- Lies on the gear side of an actuator's case and carries two gear axles. Quantity: 3000 a year.
- Positions are (x from the output axis, height from the mounting face); depths run outward from the case's side face.
- Worm at (−38.335, 42): its 30 mm bearing ends flush with the case and must be held in against 3.2 kN. A 16 mm gear hub turns through.
- Axles, 5 mm, fixed in the plate at (−7.885, 42) and (22.565, 42), with up to 0.3 kN across each.
- Motor at (50.465, 42): a 15 × 5 mm bearing stands 5 out of the case. It must slide in its seat and be stopped outward. A 12 mm pinion, already on the shaft, has to pass.
- Case threads: M4 at (−46, 61), (26, 20), (−46, 23) and (26, 64); the first two hold 6 mm dowel sleeves that stand 3 out.
- Gears turn from depth 6.65 outward, so nothing may stand in their way.

The plate sets the gears' centre distances, so its bores matter more than its outline. It is laser-cut from 6.35 mm mild steel; axle holes, bearing seat and dowel holes are then machined in one holding.

The thickness follows from the motor's bearing: a seat 5 mm deep leaves a 1.35 mm shoulder to stop it. The seat is 15.01 mm, so the ring slides, and the shoulder's 12.8 mm hole lets the pinion through.

At the worm a 25 mm hole clears the hub and overlaps the 30 mm bearing by 2.5 mm all round, which takes the thrust: 3200 N on 216 mm² is 15 MPa.

The axle holes are 4.97 mm, a 0.03 mm press on the axles. All four screw holes are countersunk, to keep the heads out of the gears' way. Two are counterbored from behind to 6 mm, for the sleeves that locate the plate.

The part in build123d (millimetres):

```python
"""Gear plate. The gears run on its face at height 0; its other face lies on the case."""

import math
from build123d import *

MID = 42
PLATE_T = 6.35
PLATE_SCREWS = [(-46, 61), (26, 20), (-46, 23), (26, 64)]  # the first two have dowel sleeves
SLEEVE_D = 6
SLEEVE_SEAT = (SLEEVE_D, 3.2), (SLEEVE_D - 0.2, 3.8)  # reamed and drilled: diameter and depth
WORM_MODULE = 1.5
WORM_D = 19.5
WHEEL_TEETH = 38
LEAD_ANGLE = math.degrees(math.asin(WORM_MODULE / WORM_D))
WORM_LEAD = math.pi * WORM_MODULE / math.cos(math.radians(LEAD_ANGLE))
WHEEL_D = WHEEL_TEETH * WORM_LEAD / math.pi
MOTOR_MODULE, MOTOR_TEETH, FIRST_TEETH = 0.6, 18, 75  # the first spur stage
MODULE = 0.7
PINION_TEETH = 17
GEAR_TEETH = 70
WORM_X = -(WHEEL_D + WORM_D) / 2
SECOND_X = WORM_X + MODULE * (PINION_TEETH + GEAR_TEETH) / 2
FIRST_X = SECOND_X + MODULE * (PINION_TEETH + GEAR_TEETH) / 2
MOTOR_X = FIRST_X + MOTOR_MODULE * (MOTOR_TEETH + FIRST_TEETH) / 2
MOTOR_BEARING = (6, 15, 5)
AXLE_D = 5
PRESS = 0.03
SLIP = 0.01
MOTOR_SEAT = MOTOR_BEARING[1] + SLIP
LEAD, SMALL_LEAD = 0.4, 0.3  # chamfers that lead in
CLEARANCE = {3: 3.4, 4: 4.5, 5: 5.5, 6: 6.6}
UP = (0, 0, 1)
DOWN = (0, 0, -1)


def outline(corners):
    """A sketch through corners (u, v) or (u, v, radius)."""
    with BuildSketch() as sketch:
        Polygon(*[c[:2] for c in corners], align=None)
        for u, v, radius in (c for c in corners if len(c) > 2 and c[2]):
            fillet(sketch.vertices().sort_by_distance((u, v, 0))[0], radius)
    return sketch.sketch


def turned(profile, at=(0, 0, 0), way=UP):
    """A solid of revolution through (diameter, height) or (diameter, height, radius)."""
    with BuildPart() as part:
        revolve(Plane.XZ * outline([(p[0] / 2, *p[1:]) for p in profile]), Axis.Z)
    return Plane(at, z_dir=way).location * part.part


def holes(places, way, *steps, lead=0, point=False):
    """A stepped hole at each place; steps are (diameter, depth), lead is the chamfer at its mouth, point a drill's."""
    first, last = steps[0], steps[-1]
    profile, depth = [(0, -1), (first[0] + 2 * lead, -1), *([(first[0] + 2 * lead, 0), (first[0], lead)] if lead else [])], None
    for d, to in steps:
        profile += [(d, to)] if depth is None else [(d, depth), (d, to)]
        depth = to
    profile.append((0, depth + point * last[0] / 2 * math.tan(math.radians(20))))
    hole = turned(profile)
    return [Plane(at, z_dir=way).location * hole for at in places]


def bores(*args, **words):
    """Cuts such holes in the piece that is being built."""
    add(holes(*args, **words), mode=Mode.SUBTRACT)


def gear_plate_outline():
    half = [(-57, 9, 4), (-51, 26, 6), (-33, 26, 6), (-24, 16, 6), (8, 16, 6), (18, 30, 6), (32, 30, 6), (64, 9, 8)]
    return outline([(x, MID - v, r) for x, v, r in half] + [(x, MID + v, r) for x, v, r in half[::-1]])


WORM_CLEARANCE, MOTOR_CLEARANCE, COUNTERSINK, AXLE_SEAT = 25, 12.8, 9.2, AXLE_D - PRESS  # the motor's pinion passes its hole

with BuildPart() as part:
    extrude(gear_plate_outline(), PLATE_T)
    bores([(WORM_X, MID, 0)], UP, (WORM_CLEARANCE, 8))
    bores([(x, MID, 0) for x in (FIRST_X, SECOND_X)], UP, (AXLE_SEAT, 8), lead=SMALL_LEAD)
    bores([(MOTOR_X, MID, PLATE_T)], DOWN, (MOTOR_SEAT, MOTOR_BEARING[2]), (MOTOR_CLEARANCE, 8), lead=LEAD)
    bores([(x, z, 0) for x, z in PLATE_SCREWS], UP, (CLEARANCE[4], 8), lead=(COUNTERSINK - CLEARANCE[4]) / 2)
    bores([(x, z, PLATE_T) for x, z in PLATE_SCREWS[:2]], DOWN, *SLEEVE_SEAT, lead=SMALL_LEAD)

result = part.part
```
